- Last spur gear before the mitres that turn a robot's tool flange. It sits on a hollow shaft in the wrist.
- Datum: the outer end of the shaft's bearing, whose inner ring is 25 mm in bore and 28.8 mm outside. Distances run outward.
- Shaft: 16 mm bore, 25 mm ground seat up to 6.3 mm, then 24.3 mm round with two flats 22 mm apart, ending at 11 mm.
- Driving gear: 46 teeth, module 1.5, 20°, centre 69 mm away, teeth from 1 to 11 mm. The ratio is 1:1.
- The housing's floor is level with the datum, and another gear turns from 13 mm on. The round room is 75 mm across.
- Peak 23 N m either way, about 1,800 rpm, in grease.
- Quantity: 600 a year.

With 1:1 and 69 mm centres the gear has 46 teeth and a 72 mm tip. The 10 mm face fills the mate's width and stays 1 mm off the floor and 2 mm off the next gear.

The tooth force is 23 / 0.0345 = 670 N, about 110 MPa at the root, which case-hardened 16MnCr5 carries easily.

There is no length for a key, so the bore does two jobs. Its first 6.5 mm are ground to 24.96 mm, a press fit on the shaft, which centres the gear and carries the reversing torque. The 0.04 mm of interference gives about 90 MPa, and over the 5.3 mm between the lead-ins, at a friction of 0.08, that holds about 37 N m against the peak of 23. The last 4.5 mm are broached to fit over the two flats with 0.07 mm of play on each side, so the flats only catch the gear if the press fit slips.

A land 28.5 mm across and 1 mm high meets the bearing's inner ring, just inside its 28.8 mm edge. The gear thus stops at the right depth when pressed on, and its teeth clear the housing.

The model, in CadQuery:

```python
"""Sleeve gear. z runs outward from the near side of the teeth, which is 1 mm beyond the bearing's end."""

import math
import cadquery as cq

LEAD_IN = 0.5
TIGHT = 0.04
PRESSURE_ANGLE, BACKLASH = 20, 0.04  # backlash in modules

# Teeth
MODULE, COUNT = 1.5, 46
TIP = MODULE * (COUNT + 2)
START, END = 0, 10

# A round seat, pressed into the gear's ground bore, and beyond it a tang whose two flats,
# with some play, catch the gear if the press fit slips.
SEAT, TANG, ACROSS, PLAY = 25, 24.3, 22, 0.14
BORE = SEAT - TIGHT
SEAT_END = 5.5

HUB, HUB_START = 28.5, -1
HUB_LEAD_IN = 0.25


def polar(r, angle):
    return r * math.cos(math.radians(angle)), r * math.sin(math.radians(angle))


def flank(module, teeth, steps=4, backlash=BACKLASH):
    """(radius, half the tooth's angle) from root to tip of an involute tooth."""
    r, alpha = module * teeth / 2, math.radians(PRESSURE_ANGLE)
    involute = lambda a: math.tan(a) - a
    radii = [r + module * (2.25 * k / steps - 1.25) for k in range(steps + 1)]
    return [
        (q, math.degrees((math.pi / 2 - backlash) / teeth + involute(alpha) - involute(math.acos(min(1, r * math.cos(alpha) / q)))))
        for q in radii
    ]


def gaps():
    """The ring outside the teeth."""
    side = [(q - 0.005, h) for q, h in flank(MODULE, COUNT)]
    flanks = [
        [polar(q, 360 * k / COUNT + way * h) for q, h in side[::-way]]
        for k in range(COUNT)
        for way in (-1, 1)
    ]
    sketch = cq.Workplane("XY", origin=(0, 0, START)).circle(TIP / 2 + 1).moveTo(*flanks[-1][-1])
    for points in flanks:
        sketch = sketch.lineTo(*points[0]).spline(points[1:], includeCurrent=True)
    return sketch.close().extrude(END - START)


blank = (
    cq.Workplane("XZ")
    .polyline([
        # outside
        (HUB / 2 - HUB_LEAD_IN, HUB_START),
        (HUB / 2, HUB_START + HUB_LEAD_IN),
        (HUB / 2, START),
        (TIP / 2 - LEAD_IN, START),
        (TIP / 2, START + LEAD_IN),
        (TIP / 2, END - LEAD_IN),
        (TIP / 2 - LEAD_IN, END),
        # bore
        (ACROSS / 2 + LEAD_IN, END),
        (ACROSS / 2, END - LEAD_IN),
        (ACROSS / 2, SEAT_END + LEAD_IN),
        (ACROSS / 2 + LEAD_IN, SEAT_END),
        (BORE / 2, SEAT_END),
        (BORE / 2, HUB_START + LEAD_IN),
        (BORE / 2 + LEAD_IN, HUB_START),
    ])
    .close()
    .revolve(360, (0, 0), (0, 1))
)

socket_plane = cq.Workplane("XY", origin=(0, 0, SEAT_END))
socket = (
    socket_plane.circle((TANG + PLAY) / 2)
    .extrude(END - SEAT_END)
    .intersect(socket_plane.rect(2 * SEAT, ACROSS + PLAY).extrude(END - SEAT_END))
)

result = blank.cut(gaps()).cut(socket)
```
